- A fixed upright pin on which a rover's front wheel carrier turns.
- Datum: top of the lower deck, z up.
- Lower deck: 2 mm thick, M5 x 10 screw from below.
- Upper plate: underside at z 40.0, 3 mm thick, M5 x 10 screw from above.
- Two 688 bearings, 8 mm bore, inner rings 10.6 mm outside: z 8.1 to 13.1 and z 28.1 to 33.1. A loose sleeve fills the space between them, and a spacer the space up to the plate.
- The inner rings must be clamped and must not creep.
- The wheel puts 62 N up, 57 mm to the side. The steering rod adds up to 150 N crosswise at z 11.6.
- Dry floors, frequent knocks.
- Needed: 1,200 a year.

The pin has to set the lower bearing's height and let the upper plate clamp the whole stack. It is turned from 11SMnPb30 bar, which cuts and taps cleanly.

A 10.5 mm collar, 8.1 mm high, stands on the deck and carries the lower inner ring without touching the shield. Above it the journal is 7.99 mm, an easy slip fit. The pin ends at 39.4 mm, 0.6 mm short of the plate, so the upper screw squeezes rings, sleeve and spacer and not the pin's own end.

Held at both ends, it sees 62 x 57 / 40 = 88 N at each. At the lower bearing's middle that bends it by 0.93 N m, and the steering rod adds up to 1.1 N m. Even taken as hollow from the M5 thread, the section has 43 mm³: about 48 MPa. Both threads are 10 mm deep, for screws that reach 8 and 6.4 mm. Zinc plating protects it, with the journal masked.

The model, in CadQuery:

```python
"""Kingpin."""

import cadquery as cq

LEAD_IN = 0.5
SLIP = 0.01  # journals under a clamped inner ring
WHEEL_D = 125
AXLE_Z = WHEEL_D / 2
GROUND_CLEARANCE = 39.9
DECK_T = 2
FLOOR = GROUND_CLEARANCE + DECK_T
B688 = (8, 16, 5, 10.6)
KNUCKLE = 25
KNUCKLE_Z = AXLE_Z - KNUCKLE / 2
KINGPIN_COLLAR, KINGPIN_TAP, CLAMP_GAP = 10.5, 10, 0.6
SHORT_PILLAR = 18
PILLAR = 20
LOWER_CROSS_T = 2
LOWER_CROSS_Z = FLOOR + SHORT_PILLAR
UPPER_CROSS_Z = LOWER_CROSS_Z + LOWER_CROSS_T + PILLAR


def turned(*outline):
    """A half section in the XZ plane, from (radius, z) corners, revolved about z."""
    return cq.Workplane("XZ").polyline(outline).close().revolve(360, (0, 0), (0, 1))


KINGPIN_FOOT, KINGPIN_L = KNUCKLE_Z - FLOOR, UPPER_CROSS_Z - FLOOR - CLAMP_GAP


def kingpin_outline():
    r, c = (B688[0] - SLIP) / 2, KINGPIN_COLLAR / 2
    return [(c, 0), (c, KINGPIN_FOOT), (r, KINGPIN_FOOT), (r, KINGPIN_L - LEAD_IN), (r - LEAD_IN, KINGPIN_L)]


pin = (
    turned((0, 0), *kingpin_outline(), (0, KINGPIN_L))
    .faces(">Z").workplane(origin=(0, 0, 0)).hole(5, KINGPIN_TAP)  # M5
    .faces("<Z").workplane(origin=(0, 0, 0)).hole(5, KINGPIN_TAP)  # M5
)

result = pin
```
